- Part of the drive of a robot's tool flange: a pinion turns it, and it turns a cross shaft, at about 6.1 to 1.
- Datum: the shim that the wheel is pressed up to, on the shaft's axis; distances run toward the shaft's free end.
- Shaft: a 19.02 mm seat ending at 32.5 mm, two opposite 6 mm keys from 0.5 to 18.5 mm, and an end screw with a 24 mm washer.
- Pinion: 11 straight teeth, module 1.25, 25 degrees, shift +0.2. Its axis crosses at 15.9 mm, 26 mm to one side; its teeth lie 41 to 54 mm along it.
- Another pinion on the same side of the wheel reaches out to 21.5 mm.
- The housing's bore is 115 mm. A cover's rim starts at 30 mm, with a 109 mm bore that ends at 34 mm.
- Torque: 58 N m at peak, both ways, in oil.
- Light weight counts, and it must be removable. 1,200 a year.

The pinion crosses the shaft without meeting it, so the teeth stand on the wheel's face: 67 of them, between 99 and 114 mm across, all within the pinion's length. Their tips lie 22 mm from the shim, 0.5 mm clear of the other pinion.

The peak puts about 1.5 kN on the teeth, so the wheel is 16MnCr5, case-hardened in a press that keeps it flat. Seat and datum face are then ground, and the teeth lapped with their pinion.

A 32 mm hub reaches back to the shim and gives a seat 33 mm long. Two keys share the torque at about 3 kN each.

The back steps down to 104 mm so that it enters the cover's rim. A 3 mm recess in the front and six 20 mm holes take out weight, and the holes also give a puller its grip.

The part in build123d (millimetres):

```python
"""J6 crown wheel. The tips of its teeth lie on z = 0, and z runs toward the shim, which the hub meets at z = 22."""

import math
from typing import NamedTuple
from build123d import *

MIDDLE = (0, 0)
LEAD = 0.5  # lead-in chamfer
TAPER_SHIM = 1
PITCH = {3: 0.5, 4: 0.7, 5: 0.8, 6: 1, 8: 1.25, 10: 1.5, 12: 1.75, 14: 2, 16: 2}
DRILL_POINT, TWIST_POINT = 140, 118
WAYS = {"+X": (1, 0, 0), "-X": (-1, 0, 0), "+Y": (0, 1, 0), "-Y": (0, -1, 0), "+Z": (0, 0, 1), "-Z": (0, 0, -1)}


class Flat(NamedTuple):
    """A milled face: all within the corners is cleared, up to height above it."""
    way: str
    level: float
    corners: list
    height: float = 8


class Seat(NamedTuple):
    """A stepped bore: (diameter, depth from the face) for each step; fits are the diameters held to H7. The last few, if bare, only give room and have no lead-in."""
    way: str
    level: float
    spot: tuple
    steps: list
    fits: tuple = ()
    bare: int = 0


class Groove(NamedTuple):
    """A ring groove in a face, between two diameters."""
    way: str
    level: float
    inner: float
    outer: float
    depth: float


class Holes(NamedTuple):
    """Like holes. kind: drill, tap, ream (all through), flat (-bottomed), blind tap, blind ream or bottom ream (down to a twist drill's point).
    sink: a counterbore's diameter and depth, or a countersink's diameter."""
    way: str
    level: float
    spots: list
    d: float
    depth: float
    kind: str = "drill"
    sink: tuple = ()
    frame: Location = None  # of a drill jig, where the face is slanted or lies deep


class Round(NamedTuple):
    """A turned piece along z from start: (diameter, z where it ends) outside and inside; a bore of 0 is solid."""
    start: float
    outside: list
    inside: list = []
    lead: float = LEAD

    @property
    def lines(self):
        """Its outer and inner contour, each from start to end."""
        return contour(self.start, self.outside, self.lead), contour(self.start, self.inside or [(0, self.outside[-1][1])], self.lead, True)


class Gear(NamedTuple):
    module: float
    teeth: int
    start: float
    end: float
    pressure: float = 25
    backlash: float = 0.02
    shift: float = 0

    @property
    def pitch_r(self):
        return self.module * self.teeth / 2

    @property
    def tip_d(self):
        return self.module * (self.teeth + 2 + 2 * self.shift)

    @property
    def root_d(self):
        return self.tip_d - 4.5 * self.module

    def half_gap(self, radius):
        """Half the angle of an involute tooth gap at that radius."""
        involute, angle = lambda a: math.tan(a) - a, math.radians(self.pressure)
        base = self.pitch_r * math.cos(angle)
        return (math.pi / 2 + self.backlash / self.module - 2 * self.shift * math.tan(angle)) / self.teeth - involute(angle) + involute(math.acos(min(1, base / radius)))


class FaceGear(NamedTuple):
    """A crown of teeth between two diameters, their tips on z = 0. Its pinion lies along x, offset toward -y, before both are turned by first."""
    pinion: Gear
    teeth: int
    offset: float
    inner: float
    outer: float
    first: float

    @property
    def ratio(self):
        return self.teeth / self.pinion.teeth

    @property
    def depth(self):
        """How far the pinion's teeth reach in."""
        return 1.8 * self.pinion.module

    @property
    def lift(self):
        """Of the pinion's axis over the tips."""
        return self.pinion.tip_d / 2 - self.depth


def on(way, level, spot=MIDDLE):
    """The plane at that spot of a face, its z looking out."""
    origin = list(spot)
    origin.insert("XYZ".index(way[1]), level)
    return Plane(origin, x_dir=(0, 1, 0) if way[1] == "X" else (1, 0, 0), z_dir=WAYS[way])


def at(way, level, spot=MIDDLE, turn=0):
    return on(way, level, spot).location * Rot(0, 0, turn)


def mouths(holes, lift=0):
    return [(holes.frame or Pos()) * at(holes.way, holes.level, spot) * Pos(0, 0, lift) for spot in holes.spots]


def polar(d, angles, centre=MIDDLE):
    return [(centre[0] + d / 2 * math.cos(math.radians(a)), centre[1] + d / 2 * math.sin(math.radians(a))) for a in angles]


def circle(d, count, first=0, centre=MIDDLE):
    return polar(d, [first + 360 * k / count for k in range(count)], centre)


def oblong(u0, u1, v0, v1, r=0):
    return [(u0, v0, r), (u1, v0, r), (u1, v1, r), (u0, v1, r)]


def across(axis, level):
    return on({"X": "+X", "Y": "-Y", "Z": "+Z"}[axis], level)


def outline(axis, level, corners):
    """A sketch across the axis through corners (u, v) or (u, v, radius)."""
    if sum(a[0] * b[1] - a[1] * b[0] for a, b in zip(corners, [*corners[1:], corners[0]])) < 0:
        corners = corners[::-1]
    with BuildSketch(across(axis, level)) as sketch:
        Polygon(*[c[:2] for c in corners], align=None)
        for corner in corners:
            if len(corner) == 3 and corner[2]:
                fillet(sketch.vertices().sort_by_distance((*corner[:2], 0))[0], corner[2])
    return sketch.sketch


def prism(axis, start, end, corners, draft=0, mode=Mode.ADD):
    """Extrudes an outline from start to end; with draft it narrows on the way."""
    face, way = outline(axis, start, corners).face(), Vector(WAYS[("+" if end > start else "-") + axis])
    return extrude(face if face.normal_at().dot(way) > 0 else -face, abs(end - start), taper=draft, mode=mode)


def spun(way, spot, corners, mode=Mode.ADD):
    """Revolves corners (radius, level) about the axis through that spot."""
    with BuildPart() as body:
        revolve(outline("Y", 0, corners), Axis.Z)
    add(at(way, 0, spot) * body.part, mode=mode)


def contour(start, steps, lead, inside=False):
    """(radius, z) along stepped diameters, with a lead-in at each edge that stands out."""
    points, side = [], -1 if inside else 1
    for k, (d, end) in enumerate(steps):
        for z, way, other in ((start, 1, k - 1), (end, -1, k + 1)):
            rise = side * (d - steps[other][0]) / 2 if 0 <= other < len(steps) else math.inf
            edge = min(lead, rise / 2) if d and rise > 0.2 else 0
            points += [(d / 2 - side * edge, z), (d / 2, z + way * edge)][::way] if edge else [(d / 2, z)]
        start = end
    return points


def turned(lines):
    revolve(outline("Y", 0, lines[0] + lines[1][::-1]), Axis.Z)


def pilot(holes):
    """Diameter and full depth of the drill that goes first."""
    if "tap" in holes.kind:
        return round(holes.d - PITCH[holes.d], 2), holes.depth + 2 * PITCH[holes.d] * ("blind" in holes.kind)
    return (round(holes.d - 0.2, 1), holes.depth + ("blind" in holes.kind)) if "ream" in holes.kind else (holes.d, holes.depth)


def hole_section(holes):
    r, (d, deep) = holes.d / 2, pilot(holes)
    points = [(r, 0)]
    if holes.sink:
        wide = holes.sink[0] / 2
        points = [(wide, 0), (wide, -holes.sink[1]), (r, -holes.sink[1])] if holes.sink[1:] else [(wide, 0), (r, r - wide)]
    if "blind" in holes.kind:
        return [(0, 0), *points, (r, -holes.depth), (d / 2, -holes.depth), (d / 2, -deep), (0, -deep - d / 2 / math.tan(math.radians(DRILL_POINT / 2)))]
    if holes.kind == "bottom ream":
        return [(0, 0), *points, (r, -deep), (d / 2, -deep), (0, -deep - d / 2 / math.tan(math.radians(TWIST_POINT / 2)))]
    return [(0, 0), *points, (r, -holes.depth), (0, -holes.depth)]


def machine(*cuts):
    """Cuts faces, grooves, seats and holes from the part that is being built."""
    drills = []
    for cut in cuts:
        if isinstance(cut, Flat):
            prism(cut.way[1], cut.level, cut.level + cut.height * sum(WAYS[cut.way]), cut.corners, mode=Mode.SUBTRACT)
            continue
        if isinstance(cut, Groove):
            face = cut.level * sum(WAYS[cut.way])
            spun(cut.way, MIDDLE, oblong(cut.inner / 2, cut.outer / 2, face - cut.depth, face), Mode.SUBTRACT)
            continue
        if isinstance(cut, Seat):
            count = len(cut.steps) - cut.bare
            wall = contour(0, cut.steps[:count], LEAD, True)[:-2] + contour(0, cut.steps, 0, True)[2 * count - 1:]
            section = [(0, 0), *[(r, -z) for r, z in wall], (0, -cut.steps[-1][1])]
            places = [at(cut.way, cut.level, cut.spot)]
        else:
            section, places = hole_section(cut), mouths(cut)
        with BuildPart() as tool:
            revolve(outline("Y", 0, section), Axis.Z)
        if isinstance(cut, Seat):
            add(places[0] * tool.part, mode=Mode.SUBTRACT, clean=False)
        else:
            drills += [place * tool.part for place in places]
    if drills:
        add(drills, mode=Mode.SUBTRACT)


LAPPED_BACKLASH, CROWNING = 0.04, 0.01
J4_PINION, J5_PINION, J6_PINION = [Gear(module, teeth, -face, 0, 25, LAPPED_BACKLASH, shift) for module, teeth, face, shift in ((1.5, 12, 16, 0), (2, 11, 17, 0.15), (1.25, 11, 13, 0.2))]
J6_TEETH = FaceGear(J6_PINION, 67, 26, 99, 114, 180)
J6_CROWN_X = 123
CROWN_ROOT = 0.8  # the narrowest that a crown's gaps get, in modules
CROSS_HEAD = 32
CROSS_SEAT = 19
CROSS_OUT = 100
CROSS_END = 134
CROSS_KEYS = [(CROSS_HEAD, (6, 38.5, 52.5)), (CROSS_SEAT, (6, 101.5, 119.5))]
J6_HUB_END = J6_CROWN_X - CROSS_OUT - TAPER_SHIM
J6_CROWN = Round(J6_CROWN_X - CROSS_END, [(104, -7), (J6_TEETH.outer, 0), (32, J6_HUB_END)], [(CROSS_SEAT, J6_HUB_END)])
J6_CROWN_RECESS = Groove("+Z", 0, 44, J6_TEETH.inner, 3)
PULLER_HOLES = Holes("+Z", -J6_CROWN_RECESS.depth, circle(68, 6), 20, 9)  # they lighten it too


def keyway_reach(bore, width):
    return bore / 2 + 0.4 * width + 0.2  # the key stands 0.4 of its width out of the shaft, with 0.2 mm of room over it


def cut_keyway(bore, width, start, end, twin=False):
    reach = keyway_reach(bore, width)
    prism("Z", start, end, oblong(-reach if twin else 0, reach, -width / 2, width / 2), mode=Mode.SUBTRACT)


def crown_flank(crown, x, z, side):
    """The y of a gap's flank: as far to that side as the pinion's tooth comes while the two roll together."""
    pinion, drop, reaches = crown.pinion._replace(backlash=0), crown.lift - z, []
    for k in range(-100, 101):
        lean = k / 100 * math.acos(2 * drop / pinion.tip_d)
        turn = (lean - side * (math.pi / pinion.teeth - pinion.half_gap(drop / math.cos(lean)))) / crown.ratio
        reaches.append(side * (drop * math.tan(lean) - crown.offset - x * math.sin(turn)) / math.cos(turn))
    return side * max(reaches)


def crown_gap(crown, x):
    """The rim of one gap across x: down a flank, through the round root and up again."""
    module = crown.pinion.module
    levels = [0.05 - (crown.depth - 0.25 * module + 0.05) * k / 7 for k in range(8)]
    toe, heel = [math.sqrt(d**2 / 4 - crown.offset**2) for d in (crown.inner, crown.outer)]
    ease = CROWNING * ((2 * x - toe - heel) / (heel - toe)) ** 2
    left, right = [[Vector(x, crown_flank(crown, x, z, side) + side * ease, z) for z in levels] for side in (1, -1)]
    middle, half = (left[-1] + right[-1]) / 2, Vector(0, max(left[-1].Y - right[-1].Y, CROWN_ROOT * module + 0.05) / 2)
    left[-1], right[-1] = middle + half, middle - half
    down, up = [Edge.make_spline(flank, parameters=[k / 7 for k in range(8)]) for flank in (left, right[::-1])]
    return [down, Edge.make_three_point_arc(left[-1], middle - Vector(0, 0, 0.4 * module), right[-1]), up, Edge.make_line(right[0], left[0])]


def crown_gaps(crown, count):
    """Rims of one gap, from inside the crown to outside it."""
    start, end = [math.sqrt(d**2 / 4 - (crown.offset + side * 1.5 * crown.pinion.module) ** 2) for d, side in ((crown.inner, 1), (crown.outer, -1.5))]
    return [crown_gap(crown, start + (end - start) * k / (count - 1)) for k in range(count)]


def cut_gaps(rims, teeth, first):
    with BuildPart() as gap:
        loft([Face(Wire(rim)) for rim in rims], ruled=len(rims) == 2)
    with PolarLocations(0, teeth, first):
        add(gap.part, mode=Mode.SUBTRACT)


def cut_crown(crown):
    cut_gaps(crown_gaps(crown, 8), crown.teeth, crown.first)


with BuildPart() as wheel:
    turned(J6_CROWN.lines)
    machine(J6_CROWN_RECESS, PULLER_HOLES)
    cut_keyway(CROSS_SEAT, CROSS_KEYS[1][1][0], J6_CROWN.start, J6_HUB_END, twin=True)
    cut_crown(J6_TEETH)

result = wheel.part
```
